Carries a track's drive motor behind the track beam, and ties the beam to the chassis.

Datum: motor axis on the motor's mounting face; X forward, Y outward, Z up.
- Motor: 82.55 pilot, two M12 screws at X ±53.2.
- Sprocket: middle at Y 65. Track tension pulls it forward with up to 7.8 kN, or 12.8 kN when a stone jams. Peak torque 380 N·m.
- Beam side wall: face at Y 15, X 130 to 436, Z -77 to 50. Its lower edge rises from X 416 and its upper edge falls from X 436.
- Roller screw heads on that wall, 15 across: X 181, 281, 381, Z -59.
- Chassis flanges on the face Y 0: holes for M12 at X 204 and 413, Z ±22.
- The track passes round the motor at radius 98.
- Mud and water.
- 120 a year.

The sprocket pulls 57.5 mm outside the plate's middle, so a jammed stone bends the plate sideways: 12.8 kN × 57.5 mm = 736 N·m. Where the plate meets the beam it is 81 × 15 mm, which gives 242 MPa, plus 11 from the direct pull and 23 from the torque. That calls for S355; S235 would yield.

A disc of 72 mm radius surrounds the motor and stays inside the track. It tapers into a strap that is welded along the beam. The strap's lower edge, at Z -43, clears the roller screw heads by about 8 mm. It stops 9 mm short of where the wall's upper edge falls, which leaves room for a weld round its end.

The outline is laser cut. The 82.6 pilot is then bored and all six M12 threads are tapped in the same set-up, which keeps the motor square to the chassis bolts.

The part in CadQuery (millimetres):

```python
"""Motor plate, drawn flat: X forward, Y up, Z through its thickness from the middle. The motor axis is at X 54, Y 125."""

import math
import cadquery as cq

SIDES = (-1, 1)  # rear and front motor screw
WHEEL_Z = 125
SPROCKET_X = 54
WHEEL_R = 98
BEAM_T = 6
BEAM_TOP = 175
BEAM_REAR = 184
BEAM_FRONT = 490
ROLLER_R = 39
ROLLER_Z = WHEEL_Z - WHEEL_R + ROLLER_R
MOTOR_PLATE_T, MOTOR_PLATE_R = 15, 72
STRAP_END = BEAM_FRONT - 9  # the motor plate's strap leaves room for the weld round its end
CROSS_X = (225, 500)
CROSS_BOLT_X = 33
CROSS_BOLTS_Z = (103, 147)
ORBIT_BOLTS = 106.4
ORBIT_SEAT = 82.6


def polar(r, angle, centre=(0, 0)):
    return centre[0] + r * math.cos(math.radians(angle)), centre[1] + r * math.sin(math.radians(angle))


CROSS_BOLTS = [(x + turn * CROSS_BOLT_X, z) for x, turn in zip(CROSS_X, (1, -1)) for z in CROSS_BOLTS_Z]

motor, low, high = (SPROCKET_X, WHEEL_Z), ROLLER_Z + 16, BEAM_TOP - 2 * BEAM_T
plate = (
    cq.Workplane("XY")
    .moveTo(*polar(MOTOR_PLATE_R, -78, motor))
    .lineTo(BEAM_REAR, low)
    .lineTo(STRAP_END, low)
    .lineTo(STRAP_END, high)
    .lineTo(BEAM_REAR, high)
    .lineTo(*polar(MOTOR_PLATE_R, 76, motor))
    .threePointArc(polar(MOTOR_PLATE_R, 180, motor), polar(MOTOR_PLATE_R, -78, motor))
    .close()
    .pushPoints([motor])
    .circle(ORBIT_SEAT / 2)
    .pushPoints(CROSS_BOLTS + [(SPROCKET_X + side * ORBIT_BOLTS / 2, WHEEL_Z) for side in SIDES])
    .circle(6)
    .extrude(MOTOR_PLATE_T / 2, both=True)
)

result = plate
```
